Cabinets that stand side by side need keys that differ. Design the metal part of the key; a plastic grip is moulded on afterwards. All lengths are from the face of the lock's plug, where the key must stop.

- The keyway is 6.1 mm high and 2.2 mm wide. It is Z-shaped: two wards, 0.8 mm deep, stand on opposite sides and leave a full-width middle 1.3 mm high.
- Five wafers, 1 mm thick, lie 2.5, 5.3, 8.1, 10.9 and 13.7 mm deep. Each is flush when the key's edge there is 3.0, 2.4 or 1.8 mm from its middle.
- The code to draw is 2.4, 1.8, 1.8, 3.0, 1.8 mm; 54 codes are in use.
- It must go in either way up, and move the wafers smoothly even when dry.
- Turning takes 50 N mm.
- The grip must not work loose, and starts 9 mm out.
- 20,000 a year.

Hard brass strip, 2 mm thick, is easy to blank and mill. With 54 codes, one blank serves them all, and only the milled cuts differ. Nickel plating follows.

The blade is 6 mm wide and 16.5 mm long, just past the last wafer. Both edges are cut alike, and the 0.8 mm rebates for the wards lie on opposite faces, so the key fits either way up. Each cut has 30° ramps, gentle enough to move a dry wafer, and a 1.2 mm flat, of which the tip leaves about half at the last cut. The tip narrows to a point at the same slope, and both its faces are bevelled.

At the deepest cuts 3.6 mm of width is left, 1.2 mm thick in the wings. Even taken as that thin throughout, 50 N mm gives 3.75 × 50 / (3.6 × 1.2²) = 36 MPa, where 3.75 is the factor for a section three times as wide as thick.

An 8 mm neck forms the shoulder that stops the key. Behind it, an 18 × 9 mm tang with two 3 mm holes anchors the grip.

The model, in CadQuery:

```python
"""Key."""

from math import radians, tan
import cadquery as cq

EDGE_R = 0.4
CORNER_R = 1
PLAY = 0.2
WAFER_T = 1
WAFER_PITCH = 2.8
WAFER_FIRST = 2.5
KEY_CODE = (1, 2, 2, 0, 2)  # differs from lock to lock: 54 codes, the first cut never the deepest and the last always
KEY_STEP, RAMP = 0.6, 30  # cuts and point slope alike, gently enough for a dry lock
KEY_T, BIT_W, BIT_L, TIP_W, NECK_W, NECK_L = 2, 6, 16.5, 0.3, 8, 9
SPINE_W, WARD_R, WARD_END = 1.2, 2.5, 3
WARD_DEEP, TIP_BEVEL = 0.8, 0.6
TANG_L, TANG_W, TANG_HOLE, TANG_PITCH = 9, 18, 3, 10
PANEL_AT = 6.5
SLOPE = tan(radians(RAMP))
CUTS_AT = [WAFER_FIRST + i * WAFER_PITCH for i in range(len(KEY_CODE))]


def key_outline(code=KEY_CODE):
    """Cut alike on both edges, so that the key goes in either way up. One more cut points the tip."""
    flat, run = (WAFER_T + PLAY) / 2, BIT_W / SLOPE
    cuts = [(-depth, BIT_W / 2 - cut * KEY_STEP) for depth, cut in zip(CUTS_AT, code) if cut]
    bit = cq.Workplane("XY", origin=(-BIT_L, 0, 0)).box(BIT_L, BIT_W, KEY_T, centered=(False, True, True))
    for x, y in (*cuts, (-BIT_L - flat, TIP_W / 2)):
        notch = (
            cq.Workplane("XY", origin=(x, y, 0))
            .polyline([(flat, 0), (flat + run, BIT_W), (-flat - run, BIT_W), (-flat, 0)])
            .close()
            .extrude(KEY_T, both=True)
        )
        bit = bit.cut(notch).cut(notch.mirror("XZ"))

    neck = cq.Workplane("XY").box(NECK_L + PANEL_AT, NECK_W, KEY_T, centered=(False, True, True))
    head = (  # anchors the grip
        cq.Workplane("XY", origin=(NECK_L + PANEL_AT, 0, 0))
        .box(TANG_L, TANG_W, KEY_T)
        .edges("|Z")
        .fillet(CORNER_R)
    )
    return (
        neck.union(head)
        .union(bit)
        .edges("|Z")
        .filter(lambda e: abs(abs(e.Center().y) - NECK_W / 2) < PLAY)
        .fillet(EDGE_R)
        .faces(">Z")
        .workplane(origin=(NECK_L + PANEL_AT, 0, 0))
        .rarray(1, TANG_PITCH, 1, 2)
        .hole(TANG_HOLE)
    )


key = key_outline()

ward = (
    cq.Workplane("XY", origin=(WARD_END - 2 * BIT_L, -SPINE_W / 2 - NECK_W, KEY_T / 2 - WARD_DEEP))
    .box(2 * BIT_L, NECK_W, WARD_DEEP, centered=False)
    .edges("|Z")
    .fillet(WARD_R)
)
bevel_l = TIP_BEVEL / SLOPE
tip = (
    cq.Workplane("XZ")
    .polyline([
        (-BIT_L - bevel_l, KEY_T / 2 - 2 * TIP_BEVEL),
        (-BIT_L + 2 * bevel_l, KEY_T / 2 + TIP_BEVEL),
        (-BIT_L - bevel_l, KEY_T / 2 + TIP_BEVEL),
    ])
    .close()
    .extrude(BIT_W, both=True)
)
for side in (0, 180):  # each face has a rebate for a ward, and a bevel at the tip
    key = key.cut(ward.rotate((0, 0, 0), (1, 0, 0), side))
    key = key.cut(tip.rotate((0, 0, 0), (1, 0, 0), side))

result = key
```
